The trailer's hitch head hangs on this pin and pitches about it; the user pulls it out to remove the head. One per hitch, 1,000 a year.

It lies in two ears with 25.8 mm holes, and the head's side plates are bored for a 1 in pin. A washer 3 mm thick is plug welded to one end of the pin and stops against the first ear. From the washer's inner face, the outer face of the far ear is 219 mm away. Beyond that ear a bought 5/16 in linch pin keeps the pin in. Its spring ring snaps shut round the pin's end, which must reach at least 8 mm past the linch pin's axis.

The head bears right beside the ears, never in the middle. Weight and braking together make 36.5 kN, half at each ear. Salt, rain and rough handling are to be expected.

The head's bore fixes the diameter, so bright 1 in bar can be used as it comes, with no turning along its length. Because the load sits beside the ears, the pin works mainly in shear: 18,250 N on 507 mm² is 36 MPa. C45 leaves a wide margin for the bending that remains and wears well.

The pin is 235.3 mm long. The linch pin's hole is centred 226 mm from the washer, which leaves 3 mm between linch pin and ear, so it goes in without a struggle. Past that axis 9.3 mm remain for the ring to close round.

The hole is 8.5 mm for a 7.9 mm linch pin, which leaves play for zinc and dirt. A 1.5 mm chamfer on the free end helps it find the head's bore and the far ear.

It is sawn, chamfered on the lathe and cross drilled. C45 must be preheated before the washer is welded on; zinc plating follows.

The part in FreeCAD (millimetres):

```python
"""Pivot pin."""

import FreeCAD as App
import Part
from FreeCAD import Vector

IN = 25.4
PIVOT_D = IN
PIVOT_CHAMFER = 1.5
HEAD_T = 3
PIVOT_L = 9.38 * IN - HEAD_T
LINCH_AT, LINCH_HOLE = 226, 8.5

pin = Part.makeCylinder(PIVOT_D / 2, PIVOT_L)
top_edges = [e for e in pin.Edges if e.CenterOfMass.z > PIVOT_L - 0.001]
pin = pin.makeChamfer(PIVOT_CHAMFER, top_edges)

linch_hole = [
    Part.makeCylinder(LINCH_HOLE / 2, PIVOT_D, Vector(0, 0, LINCH_AT), Vector(side, 0, 0))
    for side in (1, -1)
]

result = pin.cut(linch_hole)
Part.show(result)
```
